Cover for the belt drive on the side of a robot's forearm: it keeps fingers off the belt and completes the arm's shape. Hands touch it, but nobody leans on it.

Datum: the wrist's bend axis, x back along the forearm, y across, z outward.
- Forearm: flat deck at z 21, round about the axis with radius 44, then 88 wide back to a step at x 184. Behind the step it goes on at the same width, with its side at z 55 and edges rounded 13.
- M4 threads in the deck at x 50 and 176, y ±36, 8 mm deep.
- Inside: a Ø79 flange about the axis up to z 37; pulleys with their belt at x 0 and 105, Ø42, up to z 50; a motor plate at x 73 to 137, y ±40.5, up to z 40 with its screws.

120 a year. It comes off whenever the belt is tensioned.

At 120 a year a mould would not pay, and the shape is a deep shell with a rounded rim and tall bosses. It is sintered from PA12 powder, which needs neither tool nor draft, and then painted.

The outside continues the forearm: radius 44 about the axis, 88 wide, up to z 55 with the same 13 mm edges. It ends 0.5 mm before the step, so paint and tolerance do not make it bind.

The inside sets the wall. 2.5 mm leaves 2.5 mm above the pulleys, 2 mm round the flange and 1 mm beside the motor plate; a 4 mm wall would run into the plate.

Four Ø13 bosses reach down to the deck, so the screws press on solid columns and not on the thin roof. They stand under the rounded edge, where hands touch the cover. Carried up whole to the roof, the bosses would stand up to 2.6 mm out of the rounding, so they are trimmed to the rounded outside. Heads sunk 5 mm from the flat top would stand 1.5 mm out of it; sunk 10 mm, they lie 2 mm inside. The screws are M4x30, which hold in 6 mm of thread.

The model, in OpenSCAD:

```openscad
// Belt cover.

$fn = 96;
eps = 0.01;

CLEARANCE = 4.5;  // M4
COUNTERBORE = 8;

SEAM = 0.5;
FOREARM_HALF = 44;
FOREARM_SIDE = 55;
BELT_COVER_EDGE = 13;
NECK_X = 184;
DECK_Z = 21;
BELT_COVER_BOLTS = [for (x = [50, 176], y = [-36, 36]) [x, y]];
BELT_COVER_WALL = 2.5;
BELT_COVER_BOSS = 13;
BELT_COVER_SINK = 10;  // keeps the heads inside the rounded edge

height = FOREARM_SIDE - DECK_Z;

// Cross-section with rounded upper corners, standing on the height "bottom".
module belt_cover_section(inset, bottom) {
    half = FOREARM_HALF - inset;
    top = FOREARM_SIDE - inset;
    edge = BELT_COVER_EDGE - inset;
    hull() {
        translate([-half, bottom]) square([2 * half, 1]);
        for (side = [-1, 1])
            translate([side * (half - edge), top - edge]) circle(edge);
    }
}

// Round at the back, flat at the neck.
module belt_cover_body(inset = 0, bottom = DECK_Z) {
    hull() {
        rotate_extrude()
            intersection() {
                belt_cover_section(inset, bottom);
                translate([0, bottom]) square([FOREARM_HALF, FOREARM_SIDE - bottom]);
            }
        rotate([90, 0, 90])
            linear_extrude(NECK_X - SEAM - inset)
                belt_cover_section(inset, bottom);
    }
}

module room() {
    difference() {
        belt_cover_body(BELT_COVER_WALL, DECK_Z - eps);
        // The bosses are left standing in the room, and so end at the rounded outside
        for (spot = BELT_COVER_BOLTS)
            translate([spot[0], spot[1], DECK_Z - 1])
                cylinder(d = BELT_COVER_BOSS, h = height + 1);
    }
}

// Through hole with its counterbore, down from its mouth.
module bolt_hole() {
    translate([0, 0, -height - 1]) cylinder(d = CLEARANCE, h = height + 2);
    translate([0, 0, -BELT_COVER_SINK]) cylinder(d = COUNTERBORE, h = BELT_COVER_SINK + 1);
}

difference() {
    belt_cover_body();
    room();
    for (spot = BELT_COVER_BOLTS)
        translate([spot[0], spot[1], FOREARM_SIDE]) bolt_hole();
}
```
